A vehicle's plastic lid overhangs its body at the rear, and this part closes the overhang from below and holds the lid's rear edge; both must come off with a screwdriver for a battery change. With heights from the floor and lengths behind the body's rear face, which is 2 mm sheet up to 315 mm high and stands only beyond 92 mm from the middle, where it can take screws, the side frames' inner faces stand 171 mm from the middle at 316 to 340 mm, and the lid's 3 mm rear wall has its outer face 49 mm back at a height of 340 mm, leans forward by 5° and is flat inside to 164 mm each way. Two moving 5 mm bars, 38 mm from the middle and reaching 11 mm back, pass up through the part, and no finger may fit beside or behind them; they stand on the back of a plate that moves with them in the rear face's opening, 17 mm ahead of that face, with screw heads 4.4 mm high and, in the middle, a 3 mm lead that stands out 14.5 mm; ten a year, indoors.

One piece of 2 mm 5052, laser-cut, bent and powder-coated, can be floor, bracket and screw strip at once.

The floor lies at 316 mm and fills the width between the side frames with 0.5 mm to spare on each side. At the back it turns up into a flange that leans forward by 5°, flat against the lid's inner face. Up to a height of 340 mm, the flange is as wide as the floor, 170.5 mm from the middle each way. Above that it stops at 161 mm, before the lid's corners begin to curve. If it were that narrow all the way down, an opening 10 mm wide and 24 mm high would stay under the lid at each rear corner. Pressed-in M4 nuts in it take the lid's two screws from outside, so nobody has to reach behind.

In front, two tabs 40 mm wide turn down over the body's rear face, each with one M4 screw at 125 mm from the middle. Four screws in all free lid and tray.

The bars pass through two notches 11 mm wide. These leave 3 mm beside and behind each bar, too little for a finger.

At the tabs, the floor's front edge lies 4 mm behind the body's rear face. If it did so all along, 21 mm would stay open to the bars' plate: a finger would fit in beside the bars, where the passing screw heads could catch it. Between the tabs, to 88 mm on each side of the middle, the floor therefore reaches 13 mm further forward, and the bars' notches run out through its edge. That leaves 8 mm to the plate and 3.6 mm to the screw heads. A third notch, 10 mm wide and 10 mm deep, lets the lead pass with 3.5 mm to spare behind it. Even there, no rod thicker than 11.2 mm goes through, and a test finger measures 12 mm.

The model, in CadQuery:

```python
"""Tail tray. Closes the lid's overhang from below and takes the lid's screws.

x runs across from the middle, y to the rear, with the body's rear face at y = 232, and z up from the floor that the vehicle stands on."""

import math
import cadquery as cq

WALL, GAP, SHEET, SHEET_R = 3, 0.5, 2, 2  # printed walls, seams, bent aluminium
CLEAR = {3: 3.4, 4: 4.5, 5: 5.5, 6: 6.6, 8: 9}
CLINCH_HOLE = 5.4
FORK_T = 5
RIB_X = 38
RIB_BACK = 243
RIB_PLAY = 3
FLOOR_HALF, FLOOR_FRONT = 88, 223  # between the tabs the floor runs on toward the bars' plate, so that no finger fits in
LEAD_NOTCH = 10  # its width and depth
HALF = 183
FRAME_X = (171, HALF)
RAIL_BAND = (316, 340)
BODY_BACK = 232
TAIL_Y = 281
TAIL_SCREW = (125, 301)
LID_HALF = 178
LID_BACK_LEAN = 5
LID_SCREW_X, LID_SCREW_UP = 125, 12
NX = (-1, 0, 0)
SIDES = (1, -1)


def span(middle, size):
    return (middle - size / 2, middle + size / 2)


def both(half):
    return (-half, half)


def pair(x, other):
    return [(s * x, other) for s in SIDES]


def block(x, y, z):
    return cq.Workplane("XY").box(abs(x[1] - x[0]), abs(y[1] - y[0]), abs(z[1] - z[0])).translate((sum(x) / 2, sum(y) / 2, sum(z) / 2))


def window(at, w, h, r):
    """A cutter through the floor, with rounded corners."""
    return cq.Workplane("XY").box(w, h, 2 * SHEET).edges("|Z").fillet(r).translate(at)


def bent(line, half, t, r):
    """A sheet with one bend to the left, from the (y, z) corners of its middle line."""
    start, bend, end = [cq.Vector(*p) for p in line]
    ways = [(bend - start).normalized(), (end - bend).normalized()]
    n1, n2 = [cq.Vector(-w.y, w.x) * (t / 2) for w in ways]
    miter = (n1 + n2) * (1 / (1 + ways[0].dot(ways[1])))
    inner, outer = bend + miter, bend - miter
    corners = [start + n1, inner, end + n2, end - n2, outer, start - n1]
    return (
        cq.Workplane("YZ")
        .workplane(offset=-half)
        .polyline([(c.x, c.y) for c in corners])
        .close()
        .extrude(2 * half)
        .edges(cq.selectors.NearestToPointSelector((0, inner.x, inner.y)))
        .fillet(r)
        .edges(cq.selectors.NearestToPointSelector((0, outer.x, outer.y)))
        .fillet(r + t)
    )


lean = math.radians(LID_BACK_LEAN)
LID_BACK = cq.Plane(origin=(0, TAIL_Y, RAIL_BAND[1]), xDir=NX, normal=(0, math.cos(lean), math.sin(lean)))  # the lid's rear face, y up its slope

z = RAIL_BAND[0] + SHEET / 2
high = LID_BACK.toWorldCoords((0, LID_SCREW_UP + 10, -WALL - SHEET / 2))
corner = high.y + (high.z - z) * math.tan(lean)
y = BODY_BACK + SHEET / 2

part = bent([(y + SHEET + 1, z), (corner, z), (high.y, high.z)], FRAME_X[0] - GAP, SHEET, SHEET_R)
part = part.union(block(both(FLOOR_HALF), (FLOOR_FRONT, y + 10), span(z, SHEET)))
part = part.cut(window((0, FLOOR_FRONT, z), LEAD_NOTCH, 2 * LEAD_NOTCH, 3))

tab = bent([(y + 10, z), (y, z), (y, TAIL_SCREW[1] - 9)], 20, SHEET, SHEET_R)
for s in SIDES:
    part = part.cut(block((s * (LID_HALF - 17), s * HALF), (BODY_BACK, TAIL_Y), (RAIL_BAND[1], high.z + SHEET)))  # inside the lid the flange stops before the curved corners
    part = part.union(tab.translate((s * TAIL_SCREW[0], 0, 0)))
    part = part.cut(window((s * RIB_X, BODY_BACK, z), FORK_T + 2 * RIB_PLAY, 2 * (RIB_BACK + RIB_PLAY - BODY_BACK), RIB_PLAY))

tail_holes = (
    cq.Workplane("XZ", origin=(0, BODY_BACK + SHEET, 0))
    .pushPoints(pair(*TAIL_SCREW))
    .circle(CLEAR[4] / 2)
    .extrude(SHEET)
)
lid_holes = (
    cq.Workplane(LID_BACK)
    .workplane(offset=-WALL)
    .pushPoints(pair(LID_SCREW_X, LID_SCREW_UP))
    .circle(CLINCH_HOLE / 2)
    .extrude(-SHEET)
)

result = part.cut(tail_holes).cut(lid_holes)
```
